The tailboard of a small load carrier is a frame 942 mm long and 326 mm high, with a thin sheet skin. This piece forms its top edge and, turned over, its bottom edge; the end uprights meet it at the corners and have the same section. Two more uprights stand between top and bottom, 140 mm either side of the middle. The bottom one carries two hinge straps, 10 mm thick, and the top one is held by latches just beyond its ends, 490 mm either side of the middle. On a 20 degree slope the load can lean on the board with 1.7 kN, half of it on each edge. People lift the board by hand, and shut, it stands 4 mm above a bed tube 40 mm deep. That makes 600 pieces a year.

Light enough to lift, stiff enough to hold half a sliding load: I choose S235 box tube, 25 × 25 mm with a 1.5 mm wall. The top edge is the harder case, since it is held only by its latches, 980 mm apart. With 840 N spread over 917 mm it sees 110 N m, which gives about 113 MPa and a bow of some 4 mm, even before the skin and uprights share the load.

Both ends are mitred at 45 degrees. The corner uprights have the same section, so the cut faces match and the frame's tubes are closed at the corners against water. It is 942 mm on the long side and 892 on the short one.

There are no holes. Straps, latch parts, uprights and skin are all welded on, so one piece serves as top and as bottom, and the saw needs a single setting.

CAD program (CadQuery, mm):

```python
"""Tail rail: a box tube along z, whose axis starts at z = 0 in the first mitre. Its short side, at +x, faces into the frame."""

import math
import cadquery as cq

BOARD_TUBE = (25, 25, 1.5, 3)
BED_W = 1000
BOARD_GAP = 4
TAIL_L = BED_W - 2 * (BOARD_TUBE[0] + BOARD_GAP)

w, h, wall, corner = BOARD_TUBE
length, mitres = TAIL_L - BOARD_TUBE[0], (45, 45)
start, end = (w * math.tan(math.radians(m)) for m in mitres)

bore = (
    cq.Workplane("XY", origin=(0, 0, -w))
    .rect(w - 2 * wall, h - 2 * wall)
    .extrude(length + 2 * w)
    .edges("|Z")
    .fillet(corner - wall)
)
# the two saw cuts
mitred = (
    cq.Workplane("XZ")
    .polyline([(-w, -start), (w, start), (w, length - end), (-w, length + end)])
    .close()
    .extrude(h, both=True)
)
tube = (
    cq.Workplane("XY", origin=(0, 0, -w))
    .rect(w, h)
    .extrude(length + 2 * w)
    .edges("|Z")
    .fillet(corner)
    .cut(bore)
    .intersect(mitred)
)

result = tube
```
